Every mecanum wheel of our robot car has nine free rollers, and each needs a hard centre that turns on its pin and carries a soft tread. With 36 in a car, that makes 108,000 a year.

The pin is steel, 2 mm in diameter, greased and fixed. The roller runs between two flat plastic faces, 35.8 mm apart, that hold the pin's ends; their distance may be 0.14 mm short. The tread's surface has a radius of 7 mm in the middle and 5.4 mm at 15.4 mm to either side. The tread must not creep endwise.

A roller bears at most 7.4 N across and 6 N along its axis. It must turn freely in dry and in damp rooms.

Nylon runs well on greased steel, and 108,000 a year pays for a mould with two slides that form the bore from both ends. The bore is 2.2 mm, on a 2 mm pin. The load is small: 7.4 N over 2 x 35 mm is 0.1 MPa.

Nylon swells as it takes up water, by about 0.28 mm over this length in ordinary room air. The core is therefore 35 mm long and has 0.8 mm of end play. Swelling, 0.2 mm of moulding scatter and 0.14 mm from the faces still leave 0.18 mm for damper rooms.

The body is 6.4 mm thick. That leaves the tread 3.8 mm of depth in the middle, and gives nylon walls of 2.1 mm. A collar of 9.2 mm at each end shuts the tread in and stays below its surface.

Bosses of 5 mm stand 0.2 mm proud of the collars, so that the thrust rubs on a small radius and brakes the roller less.

The part in FreeCAD (millimetres):

```python
"""Roller core."""

import FreeCAD as App
import Part
from FreeCAD import Vector

TYRE_HALF, CORE_D, CORE_BORE, CORE_HALF = 15.7, 6.4, 2.2, 17.5  # the core's end play leaves its nylon room to swell
ROLLER_COLLAR_D = 9.2
ROLLER_COLLAR_T = 1.6
THRUST_D = 5


def half_section(*points):
    """The (radius, z) section of a round piece."""
    corners = [Vector(r, 0, z) for r, z in points]
    return Part.Face(Part.makePolygon(corners + corners[:1]))


COLLAR_SEAT = [(CORE_D / 2, TYRE_HALF - 0.3), (ROLLER_COLLAR_D / 2, TYRE_HALF)]

end = [*COLLAR_SEAT, (ROLLER_COLLAR_D / 2, TYRE_HALF + ROLLER_COLLAR_T - 0.3), (ROLLER_COLLAR_D / 2 - 0.3, TYRE_HALF + ROLLER_COLLAR_T),
       (THRUST_D / 2 + 0.3, TYRE_HALF + ROLLER_COLLAR_T), (THRUST_D / 2, CORE_HALF), (CORE_BORE / 2 + 0.3, CORE_HALF), (CORE_BORE / 2, CORE_HALF - 0.3)]
core = half_section(*end, *[(r, -z) for r, z in reversed(end)]).revolve(Vector(0, 0, 0), Vector(0, 0, 1), 360)

result = core
Part.show(result)
```
